Design the socket that holds one arm of a quadcopter between two decks 20 mm apart. The datum is its centre on the lower deck, with x outward. Four M2.5 bolts clamp the decks at x = ±11.5, y = ±12. The lower deck has 2.2 mm locating holes at x = ±8 and the upper one at x = 0. A further M2.5 screw at x = -23.8 must hold the arm while the upper deck is off. The arm is a tube 12.0 mm square, 10 mm up, ending at x = -12.5 against a connector flange 1.2 mm thick and 11.8 mm across. The connector's 8.4 mm nose, with one flat on top, 3.4 mm from its axis, points inward. An M2.5 bolt crosses the tube at x = 0. The decks are 32 mm wide here and end at x = 15.7. The motor lifts with 11 N at x = 116.7, outdoors. 12,000 a year.

At 12,000 a year a mould pays, and glass-filled nylon takes the load. The tube levers on the 26.1 mm of grip that the mouth's lead-in leaves: 11 N × 103.1 / 26.1 is 43 N at the inner end, and 54 N at the mouth.

A closed socket holds the tube on all four sides. A moulded bore needs draft, which would let the tube rock, so eight lands 1.6 mm wide run its length without draft, 12.0 mm apart. The rest opens from 12.1 to 12.6 mm. A 1.3 mm shoulder at the inner end stops the connector's flange, and a keyed window lets its nose through.

Posts at the four corners carry the deck bolts. Even if these took the whole 1.3 N m in tension, over 23 mm, it would be 28 N a bolt. Two pegs below and one above place the block, and a 2 mm thick toe reaches inward for the holding screw.

Pockets 2 mm deep above and below the socket thin the plastic there to 2 mm or less, close to the side walls.

The part in build123d (millimetres):

```python
"""Root block. A closed socket for the arm, pegged to both plates. The tube stops on the plug's flange, and that on the shoulder."""

from math import radians, tan
from build123d import *

UP = (Align.CENTER, Align.CENTER, Align.MIN)
DRAFT = 0.5
M25_CLEAR = 2.8
PEG_D = 2
PEG_H = 1.4
ARM = 12
ARM_SOCKET = ARM + 0.1
PHASE_D = 8.4
PHASE_FLAT = 3.4
DECK_H = 20
LOBE_W = 32
BLOCK_R, POST_PITCH, POST_D, POST_WEB = 62.3, (23, 24), 7.6, 6.2
BLOCK_L, BLOCK_END, BLOCK_SIDE = 30, 3, 2
BLOCK_ROOM = 12.4
BLOCK_POCKET, BLOCK_SHOULDER, BLOCK_PEG_X, LAND_W, LAND_PITCH = 2, 1.3, 8, 1.6, 7.2
TOE_R, TOE_W, TOE_T = 38.5, 8, 2  # the toe's screw holds the arm while the top plate is off


def lean(height, angle=DRAFT):
    """How far a drafted wall moves over that height."""
    return height * tan(radians(angle))


def corners(width, length):
    return [(sx * width / 2, sy * length / 2) for sx, sy in ((1, -1), (1, 1), (-1, 1), (-1, -1))]


def turned(*profile):
    """A solid of revolution about z from (radius, height) points."""
    with BuildPart() as piece:
        with BuildSketch(Plane.XZ):
            Polygon(*profile, align=None)
        revolve(axis=Axis.Z)
    return piece.part


def peg(way=1):
    """Locates a moulding in a plate's hole; it points up, or with -1 down."""
    return turned((0, 0), (PEG_D / 2, 0), (PEG_D / 2, way * (PEG_H - 0.5)), (PEG_D / 2 - 0.35, way * PEG_H), (0, way * PEG_H))


def phase_key(play=0):
    """The flatted round of the motor's plug."""
    with BuildSketch() as key:
        Circle(PHASE_D / 2 + play)
        with Locations((0, PHASE_FLAT + play)):
            Rectangle(PHASE_D, PHASE_D, align=(Align.CENTER, Align.MIN), mode=Mode.SUBTRACT)
    return key.sketch


def bolt_hole():
    """Through a moulding between the plates; two drafted pins meet halfway."""
    waist, mouth = M25_CLEAR / 2, M25_CLEAR / 2 + lean(DECK_H / 2)
    return turned((0, 0), (mouth, 0), (waist, DECK_H / 2), (mouth, DECK_H), (0, DECK_H))


def block_pocket(bosses):
    """Cores the block's underside, round the bosses of its pegs."""
    with BuildPart() as pocket:
        with BuildSketch():
            RectangleRounded(BLOCK_L - 2 * BLOCK_END, BLOCK_ROOM, 1)
            with Locations(*[(x, 0) for x in bosses]):
                Circle(0.8 * PEG_D, mode=Mode.SUBTRACT)
        extrude(amount=BLOCK_POCKET, taper=2)
    return pocket.part


def block_socket():
    """The room for the tube, which eight narrow lands without draft grip free of play, and the window in the shoulder for the motor's plug."""
    mouth, depth = Plane((BLOCK_L / 2, 0, DECK_H / 2), x_dir=(0, 1, 0), z_dir=(1, 0, 0)), BLOCK_L - BLOCK_SHOULDER
    width = ARM_SOCKET + 2 * lean(depth)
    with BuildPart() as socket:
        with BuildSketch(mouth):
            RectangleRounded(width, width, 1.2)
        extrude(amount=-depth, taper=DRAFT)
        with BuildSketch(mouth):
            with PolarLocations(ARM / 2, 4), GridLocations(0, LAND_PITCH, 1, 2):
                Rectangle(1, LAND_W, align=(Align.MIN, Align.CENTER))
        extrude(amount=-depth, mode=Mode.SUBTRACT)
        with BuildSketch(mouth):  # lead-in
            RectangleRounded(ARM + 1.6, ARM + 1.6, 1.8)
        extrude(amount=-1.6, taper=30)
        with BuildSketch(mouth.offset(-depth)):
            add(phase_key(0.1))
        extrude(amount=-BLOCK_SHOULDER)
    return socket.part


with BuildPart() as block:
    with BuildSketch():
        Rectangle(BLOCK_L, BLOCK_ROOM + 2 * BLOCK_SIDE)
        with GridLocations(BLOCK_L - POST_WEB, 0, 2, 1):
            Rectangle(POST_WEB, POST_PITCH[1])
    extrude(amount=DECK_H, taper=DRAFT)
    with Locations(*corners(*POST_PITCH)):
        Cone(POST_D / 2, POST_D / 2 - lean(DECK_H), DECK_H, align=UP)
        add(bolt_hole(), mode=Mode.SUBTRACT)
    with BuildSketch():
        SlotCenterPoint((-BLOCK_L / 2, 0), (TOE_R - BLOCK_R, 0), TOE_W)
        with Locations((TOE_R - BLOCK_R, 0)):
            Circle(M25_CLEAR / 2, mode=Mode.SUBTRACT)
    extrude(amount=TOE_T)
    add(block_pocket((-BLOCK_PEG_X, BLOCK_PEG_X)), mode=Mode.SUBTRACT)
    with Locations(Pos(0, 0, DECK_H) * Rot(180, 0, 0)):
        add(block_pocket((0,)), mode=Mode.SUBTRACT)
    add(block_socket(), mode=Mode.SUBTRACT)
    with Locations((0, 0, DECK_H / 2)):
        Cylinder(M25_CLEAR / 2, LOBE_W, rotation=(90, 0, 0), mode=Mode.SUBTRACT)
    with GridLocations(2 * BLOCK_PEG_X, 0, 2, 1):
        add(peg(-1))
    with Locations((0, 0, DECK_H)):
        add(peg())

result = block.part
```
